We need the top of a drone motor's spinning bell, which joins the magnet ring, the shaft and the propeller at up to 6,300 rpm and 3.3 N m, and should also help to draw cooling air up through the windings. Measured down from the face where the propeller hub sits, the magnet ring (70 mm outside, 66.8 bore) begins at 6 mm and its magnets at 9; the fixed windings reach up to 6 mm between radii of 21.8 and 29.4 mm, the fixed core of 18 mm radius to 7.5 mm, and the upper bearing's inner ring, 10 mm bore and 13.8 outside, also to 7.5 mm. The shaft is 10.03 mm where it is held and has a 14 mm head above the face, the hub comes with four M3 screws on an 11.5 mm radius, and the yearly need is 360.

Balance at 6,300 rpm asks for a part with all its seats turned about one axis. I take 7075, since the propeller's screws thread straight into it.

The middle is a boss 6.5 mm thick, which gives the M3 threads their length. The shaft presses into its 10 mm bore with 0.03 mm of interference, and the shaft's head takes the lift. A 13.5 mm step, 1 mm high, touches only the bearing's inner ring and keeps the boss 1 mm above the fixed core.

Outside the boss the plate thins to 1.7 mm. It carries only the magnet ring and its torque, and it leaves 4.3 mm over the windings. A spigot of 66.76 mm centres the ring for bonding and ends 0.5 mm above the magnets.

Twelve ports, 10 mm wide, are milled through the rim and stand 3.5 mm open above the ring. The posts between them, about 7.5 mm wide, work as a fan that draws air up past the windings.

The part in FreeCAD (millimetres):

```python
"""Bell cap. Z runs up the motor's axis, and the face where the propeller hub sits lies at z = 49."""

import math
import FreeCAD as App
import Part
from FreeCAD import Vector

LEAD_IN = 0.5
STATOR_Z = 18.5
STATOR_H = 22
STATOR_D = 62
AIR_GAP = 0.4
MAGNET_T = 2
BELL_D = 70
BELL_SEAM = 43
BELL_TOP = 49
YOKE_BORE = STATOR_D + 2 * AIR_GAP + 2 * MAGNET_T
BEARING = (10, 22, 6)  # 6900-2RS: bore, outside, width
BEARING_ZS = (15, 35.5)
CARRIER_TOP = BEARING_ZS[1] + BEARING[2]
BELL_BOSS_Z, BELL_ROOM = 42.5, (16, 31.5, 47.3)  # the room over the windings: from, to, ceiling
BELL_SHOULDER_D = 13.5
BELL_PORTS, BELL_PORT_W, BELL_PORT_TOP = 12, 10, 46.5  # the rim's posts are a fan, which draws air up through the windings
HUB_SCREW_R = 11.5


def turn(point, degrees):
    c, s = math.cos(math.radians(degrees)), math.sin(math.radians(degrees))
    return (point[0] * c - point[1] * s, point[0] * s + point[1] * c)


def cross_of(radius):
    """Four places on a circle, between the axes."""
    return [turn((radius, 0), a) for a in (45, 135, 225, 315)]


def half_section(points):
    """The half section (radius, z) of a turned piece."""
    return Part.Face(Part.makePolygon([Vector(r, 0, z) for r, z in [*points, points[0]]]))


def drill(shape, points, d, z0, z1):
    """Holes along Z, from z0 to z1."""
    return shape.cut([Part.makeCylinder(d / 2, z1 - z0, Vector(x, y, z0)) for x, y in points])


BELL_SPIGOT_Z = STATOR_Z + STATOR_H
BELL_OUTSIDE = [(YOKE_BORE / 2 - 0.52, BELL_SPIGOT_Z), (YOKE_BORE / 2 - 0.02, BELL_SPIGOT_Z + 0.5), (YOKE_BORE / 2 - 0.02, BELL_SEAM), (BELL_D / 2 - 0.6, BELL_SEAM),
                (BELL_D / 2, BELL_SEAM + 0.6), (BELL_D / 2, BELL_TOP - 1.5), (BELL_D / 2 - 1.5, BELL_TOP)]

near, far, ceiling = BELL_ROOM
under = [(BEARING[0] / 2 + LEAD_IN, BELL_TOP), (BEARING[0] / 2, BELL_TOP - LEAD_IN), (BEARING[0] / 2, CARRIER_TOP), (BELL_SHOULDER_D / 2, CARRIER_TOP), (BELL_SHOULDER_D / 2, BELL_BOSS_Z), (near, BELL_BOSS_Z),
         (near, ceiling), (far, ceiling), (far, BELL_SPIGOT_Z)]
cap = half_section(BELL_OUTSIDE + under).revolve(Vector(0, 0, 0), Vector(0, 0, 1), 360)
cap = drill(cap, cross_of(HUB_SCREW_R), 3, BELL_BOSS_Z, BELL_TOP)
port = Part.makeBox(BELL_PORT_W, BELL_PORT_W, BELL_PORT_TOP - BELL_SPIGOT_Z,
                    Vector(far - BELL_PORT_W / 2, -BELL_PORT_W / 2, BELL_SPIGOT_Z))
cap = cap.cut([port.rotated(Vector(0, 0, 0), Vector(0, 0, 1), i * 360 / BELL_PORTS) for i in range(BELL_PORTS)])

result = cap
Part.show(result)
```
